If a firefighting robot loses power, its crew aims the water cannon by turning the worm shafts by hand, in gloves. Each of the two shafts needs a wheel.
- Shaft: 12 mm, with a 3 mm cross hole 17 mm from its end.
- Screw heads on the bearing cap lie 35 mm back from the shaft's end.
- A switch box stands beside the shaft, its wall 39 mm from the axis and reaching 5 mm past the shaft's end.
- Torque: up to 2.5 N m.
- The wheel also spins whenever the motor drives, so it should have nothing that catches.
- Spray water, heat, knocks.
- 200 a year.

The box limits the size: a radius of 39 mm would touch it. I make the wheel 66 mm across, which leaves 6 mm. That is too narrow for gloved fingers, so the rim is gripped on its other sides. At 2.5 N m, two sides of the rim on a 56 mm circle take 2.5 / 0.056 = 45 N each, which a gloved hand can manage.

The rim is a plain round ring, 10 mm thick, with no crank handle to catch when the motor runs. A closed web, 5 mm thick, joins it to a 20 mm hub. Spokes would miss the need for nothing that catches: the openings between hub and rim would be 13 mm wide, enough for a bare fingertip or a strap, which a turning spoke would catch. Investment casting in 304 gives this shape in one piece, without welds to clean, and the outside needs only polishing.

The hub is 22 mm long and ends flush with the shaft. It reaches back over the cross hole, where a 3 mm pin carries the torque, and stops 13 mm short of the screw heads. Only the 12 mm bore and the pin's hole are machined.

The part in FreeCAD (millimetres):

```python
"""Handwheel. z runs outward along the shaft from the middle of the rim; the shaft ends at z = 7."""

import FreeCAD as App
import Part
from FreeCAD import Vector

HANDWHEEL_PIN = -10


def handwheel_casting():
    rim = Part.makeTorus(28, 5)
    hub_length = 12 - HANDWHEEL_PIN
    hub = Part.makeCylinder(10, hub_length, Vector(0, 0, 7 - hub_length))
    web = Part.makeCylinder(28, 5, Vector(0, 0, -2.5))  # a closed web, which leaves no openings to catch a finger or strap
    return rim.fuse([hub, web]).removeSplitter()


wheel = handwheel_casting()
wheel = wheel.cut(Part.makeCylinder(6, 40, Vector(0, 0, -20)))
# the pin hole crosses both walls of the hub
wheel = wheel.cut(Part.makeCylinder(1.5, 22, Vector(-11, 0, HANDWHEEL_PIN), Vector(1, 0, 0)))

result = wheel
Part.show(result)
```
